Where the telescopic boom's middle tube leaves the outer one, the outer tube's lower wall carries up to 22 kN through a sliding pad. That wall is only 4.76 mm thick and needs backing from below. The tube is 120.65 mm square.

From the pad's centre, the tube's mouth is 32 mm ahead. Two side plates flank the tube from 26 mm behind to 30 mm ahead, and reach 7.5 mm below its underside. Four M12 nylon screws at ±13 mm along and ±18 mm across must come up through the wall and hold the pad, which with its shim is 4.46 mm thick. The screws have 18 mm of shank beyond their washers.

The same piece carries a 19 mm thick guide for the actuator below. It hangs on two M6 screws 37.4 mm behind the centre and 36 mm either side, which stand 7 mm out of it. Weather and grease; 150 a year.

A flat S355 plate of 9.53 mm, laser-cut and welded under the tube, backs the wall and gives the screws a thread.

Plate and wall together are 14.3 mm thick, so each M12 screw has about eight turns of thread, cut through both after welding. Of its 18 mm shank, 3.7 mm then stands up into the pad and shim. That keeps the pad from sliding out and stays below its running face.

The plate is 120.65 mm wide, the tube's full width, so it meets both side plates and leads the load into them. In front it stops 24 mm from the pad's centre, 8 mm short of the mouth.

Behind, it runs on to 52 mm. The guide's seat ends at 47 mm, so it lies wholly on the plate. The two M6 threads there take the guide screws' 7 mm within the plate's own thickness, and the tube's wall stays undrilled.

The model, in build123d:

```python
"""Guide strap."""

import math
from build123d import *

T5 = 4.76
T10 = 9.53
OUTER_TUBE = (120.65, 120.65, T5, 9.5)
MOUTH_SLANT = 26
OUTER_ENDS = (-212, 962)
OUTER_HALF = OUTER_TUBE[0] / 2
PAD_BACK = 32
PAD_SCREW = 18
FLAT_SCREW = 13
PEG = 12
GUIDE_AT, GUIDE_SCREW_Y = 922, 36


def sin(angle):
    return math.sin(math.radians(angle))


def tan(angle):
    return math.tan(math.radians(angle))


def mouth(ends, up):
    """The slanted mouth of a boom tube, so far above its axis."""
    return ends[1] - up * tan(MOUTH_SLANT)


def outline(*corners):
    """A sketch through corners (x, y), rounded where a radius follows."""
    edges, ends = [], []
    for k, corner in enumerate(corners):
        here, radius = Vector(corner[:2]), corner[2] if len(corner) > 2 else 0
        back, on = ((Vector(other[:2]) - here).normalized() for other in (corners[k - 1], corners[(k + 1) % len(corners)]))
        half = back.get_angle(on) / 2
        leg = radius / tan(half)
        ends.append((here + back * leg, here + (back + on).normalized() * (radius / sin(half) - radius) if radius else None, here + on * leg))
    for (start, middle, end), after in zip(ends, ends[1:] + ends[:1]):
        if middle is not None:
            edges.append(Edge.make_three_point_arc(start, middle, end))
        if (after[0] - end).length > 1e-6:
            edges.append(Edge.make_line(end, after[0]))
    face = Face(Wire(edges))
    return face if face.normal_at().Z > 0 else -face


def rectangle(x0, x1, y0, y1, radius=0):
    return outline((x0, y0, radius), (x1, y0, radius), (x1, y1, radius), (x0, y1, radius))


def disc(d, at=(0, 0)):
    return Face(Wire.make_circle(d / 2, Plane((*at, 0))))


def holes(d, *points, plane=Plane.XY, start=-700, end=700):
    """Round holes along a plane's normal."""
    extrude([plane.offset(start) * disc(d, point) for point in points], end - start, dir=plane.z_dir, mode=Mode.SUBTRACT)


TWO_SCREWS = [(along, 0) for along in (-FLAT_SCREW, FLAT_SCREW)]
FOUR_SCREWS = [(along, y) for along in (-FLAT_SCREW, FLAT_SCREW) for y in (-PAD_SCREW, PAD_SCREW)]  # nylon, through nearly all of the lower pad in a mouth, which bears the load
half = OUTER_HALF
pattern = FOUR_SCREWS
back = 28

with BuildPart() as p:
    extrude(rectangle(-24 - back, 24, -half, half, 1), T10)
    holes(8 if pattern == TWO_SCREWS else PEG, *pattern)
    if back:
        holes(6, *[(GUIDE_AT - mouth(OUTER_ENDS, -half) + PAD_BACK, s * GUIDE_SCREW_Y) for s in (-1, 1)])

result = p.part
```
